- One of three planets between sun and ring gear in a 9:1 stage; 4,500 a year.
- Axis 9.5 mm from the sun's. The next planet's axis is 16.45 mm away, and carrier posts leave a round pocket of 16 mm.
- Sun: 14 teeth, shift +0.5, tips 5.08 mm. Ring: 112 teeth, shift -0.103, bore 33.1 mm. Both module 0.3, 20°, our only fine hob.
- Runs on a drawn needle cup, 9 mm outside and 9 long, on a 5 m6 pin.
- Stands between two shims, 10 mm across and 9.1 mm apart.
- At stall each mesh pushes with about 540 N, so the pin takes 1,080 N. Flank pressure at the sun reaches some 2,050 MPa on average.
- The output may have 15 arcmin of backlash. Greased.

Plain geometry gives (112 - 14) / 2 = 49 teeth. I take 48: the sun is strongly shifted, and one tooth fewer makes room for it. A shift of +0.217 then closes both meshes at 9.5 mm. The tips are cut to 15.05 mm, which leaves 1.4 mm to the next planet.

About 2,050 MPa on the flanks asks for a hard case, so it is 16MnCr5, hobbed on its bore, case hardened and then ground in the bore and on the faces. It is 9 mm wide and has 0.1 mm of end play between the shims.

The bore is 8.99 mm: tight enough to hold the cup, but not so tight that the needles bind. It is held to JS6, because needle play shows up as backlash. Under the tooth roots 2.4 mm of steel remains to keep the thin cup round. The teeth are thinned by 0.012 mm for running play.

CAD program (build123d, mm):

```python
"""Planet."""

import math
from build123d import *

LEAD_IN = 0.3  # chamfer on seats, spigots and rims
EDGE = 0.2  # broken edge
MODULE = 0.3
PRESSURE_ANGLE = 20
PLANET_TEETH = 48
PLANET_SHIFT = 0.217
THINNING = 0.012
PLANET_D = 15.05
PLANET_W = RING_W = 9
CUP_D = 9
PLANET_BORE = CUP_D - 0.01  # between M6 and N6, so that the needles run free on an m6 pin


def polar(radius, angle, z=None):
    x, y = radius * math.cos(math.radians(angle)), radius * math.sin(math.radians(angle))
    return (x, y) if z is None else (x, y, z)


def half_section(*corners):
    """A turned piece's section in the XZ plane, from (diameter, z) or (diameter, z, chamfer)."""
    with BuildSketch(Plane.XZ) as section:
        Polygon(*[(c[0] / 2, c[1]) for c in corners], align=None)
        for d, z, size in (c for c in corners if len(c) == 3):
            chamfer(section.vertices().sort_by_distance((d / 2, z, 0))[0], size)
    return section.sketch.face()


def tooth_flank(teeth, shift, thinning, low, high, steps=4):
    """An involute flank between two radii: (radius, angle from the tooth's middle)."""
    alpha = math.radians(PRESSURE_ANGLE)
    base = MODULE * teeth / 2 * math.cos(alpha)
    at_base = (math.pi / 2 + 2 * shift * math.tan(alpha) - thinning / MODULE) / teeth + math.tan(alpha) - alpha
    first, last = (math.sqrt(max((r / base) ** 2 - 1, 0)) for r in (low, high))
    rolls = [math.sqrt(first**2 + (last**2 - first**2) * k / steps) for k in range(steps + 1)]
    return [(base * math.hypot(1, t), math.degrees(at_base - t + math.atan(t))) for t in rolls]


def toothed(teeth, flank, root, tip):
    """A gear's outline with a tooth on +x; arcs through the root and tip radii join the flanks."""
    pitch = 360 / teeth
    (low, wide), (high, narrow) = flank[0], flank[-1]
    with BuildLine() as tooth:
        Spline([polar(r, -a) for r, a in flank])
        ThreePointArc(polar(high, -narrow), polar(tip, 0), polar(high, narrow))
        Spline([polar(r, a) for r, a in flank])
        ThreePointArc(polar(low, wide), polar(root, pitch / 2), polar(low, pitch - wide))
    with BuildSketch() as outline:
        make_face([edge.rotate(Axis.Z, k * pitch) for k in range(teeth) for edge in tooth.edges()])
    return outline.sketch.face()


def spur(teeth, shift, tip_d, thinning):
    root = MODULE * (teeth / 2 - 1.25 + shift)
    return toothed(teeth, tooth_flank(teeth, shift, thinning, root + 0.25 * MODULE, tip_d / 2), root, tip_d / 2)


with BuildPart() as planet:
    revolve(half_section((PLANET_BORE, 0, EDGE), (PLANET_D, 0, LEAD_IN), (PLANET_D, PLANET_W, LEAD_IN), (PLANET_BORE, PLANET_W, EDGE)), Axis.Z)
    extrude(spur(PLANET_TEETH, PLANET_SHIFT, PLANET_D + 0.05, THINNING), PLANET_W, dir=(0, 0, 1), mode=Mode.INTERSECT)

result = planet.part
```
